A toy robot's hand needs a row of curled fingers. They only have to look right and survive play; the hand never grips anything.

Requirements, with y up along the forearm from the elbow, x across the palm and z along the row of fingers (mm):

- The hand closes round the root from both sides along z. Its slot is a T centred on x = 4.8: a neck 4.2 wide and a head 6.2 wide, the head from y = -48.35 to -46.1. The slot is 15 long in z. Its head opens into the hollow of the hand, so only the floor below, from y = -50.1 to -48.35, holds the root.
- Below the slot, a recess 7 wide and 17.2 long has its ceiling at y = -50.1.
- A child pulls any one fingertip across the palm with 20 N.
- No sharp ends; children of three and up will handle it.
- The same piece must fit left and right hands.
- 200,000 a year, two to a robot.

Three separate fingers would mean three roots to load into each hand, so they are one injection-moulded PVC piece. The fingers sit 5.3 mm apart and their first knuckles are 5.8 mm across, so they merge near the root. By themselves they would part again about the third knuckle, and the slits there would be nowhere wider than 0.7 mm, with 0.3 mm between the tips. The mould's steel would run out to edges that thin, which break or let the PVC flash across. So a web 3 mm thick fills the gaps between the fingers, along their middle line from the root to the tips, with its end rounded. Where the slits would be, the steel now ends on the web and is at least 0.9 mm wide there.

Each finger is a chain of round knuckles, 5 to 6 mm, joined by slightly thinner shanks. It curls to a tip at (-4.6, -67), and every end is a ball. The piece is symmetrical about the middle finger, so turning it half round fits it to the other hand.

The root is a T with a 4 mm neck and a 6 mm head, 14.6 mm long, with 0.1 mm of play a side in its slot. Nothing lies over the head, so the row can be pushed up about 0.5 mm, until its first knuckles meet the edges of the slot. 20 N at the tip, 16.8 mm below the neck, bends it to 336 / 38.9 = 8.6 MPa. A single finger is worked harder: 12.5 mm from its tip, a 5.4 mm shank sees 250 / 15.5 = 16 MPa before any help from its neighbours.

The model, in CadQuery:

```python
"""Fingers."""

import cadquery as cq

HAND_FLOOR = -48.4
FINGER = ((4.8, -52.6, 5.8), (5.6, -56.5, 6), (1.2, -62.5, 5.7), (-4.6, -67, 5))  # knuckles: x, y, diameter
FINGER_PITCH = 5.3
FINGER_WEB = 3  # thickness; it fills slits that would need thin edges of steel in the mould
ROOT_NECK = 4
ROOT_HEAD = 6
ROOT_HEAD_T = 2.2
ROOT_SHOULDER = -50.2


def rod(start, end, d, end_d):
    """A cone between two points."""
    way = cq.Vector(end) - cq.Vector(start)
    base = cq.Plane(origin=start, xDir=(0, 0, 1), normal=way)
    return cq.Solid.makeCone(d / 2, end_d / 2, way.Length).moved(cq.Location(base))


def both(half):
    """A whole outline from its +X half."""
    return [*half, *[(-u, v) for u, v in reversed(half)]]


def digit_root(x):
    """The T by which fingers or thumb hang in the floor of the hand."""
    neck, head = ROOT_NECK / 2, ROOT_HEAD / 2
    half = [(neck, FINGER[0][1]), (neck, HAND_FLOOR + 0.15), (head, HAND_FLOOR + 0.15), (head, HAND_FLOOR + ROOT_HEAD_T)]
    return [(x + u, v) for u, v in both(half)]


FINGERS_HALF = FINGER_PITCH + FINGER[0][2] / 2


def digits(knuckles, places, half_width):
    """Jointed fingers side by side along Z, on one root."""
    claw = cq.Workplane("XY")
    for z in places:
        for a, b in zip(knuckles, knuckles[1:]):
            claw = claw.union(rod((*a[:2], z), (*b[:2], z), a[2] - 0.5, b[2] - 0.5))
        for x, y, d in knuckles:
            ball = cq.Workplane("XY").sphere(d / 2).rotate((0, 0, 0), (0, 1, 0), 90)
            claw = claw.union(ball.translate((x, y, z)))
    above = cq.Workplane("XY", origin=(0, ROOT_SHOULDER, 0)).box(40, 20, 40, centered=(True, False, True))
    root = cq.Workplane("XY").polyline(digit_root(knuckles[0][0])).close().extrude(half_width, both=True)
    return claw.cut(above).union(root)


def make_fingers():
    """Three fingers, and a web along their middle line that joins them down to the tips."""
    row = digits(FINGER, (-FINGER_PITCH, 0, FINGER_PITCH), FINGERS_HALF - 0.9)
    web = (
        cq.Workplane("XY")
        .polyline([knuckle[:2] for knuckle in FINGER])
        .offset2D(FINGER_WEB / 2)
        .extrude(FINGER_PITCH, both=True)
    )
    return row.union(web)


result = make_fingers()
```
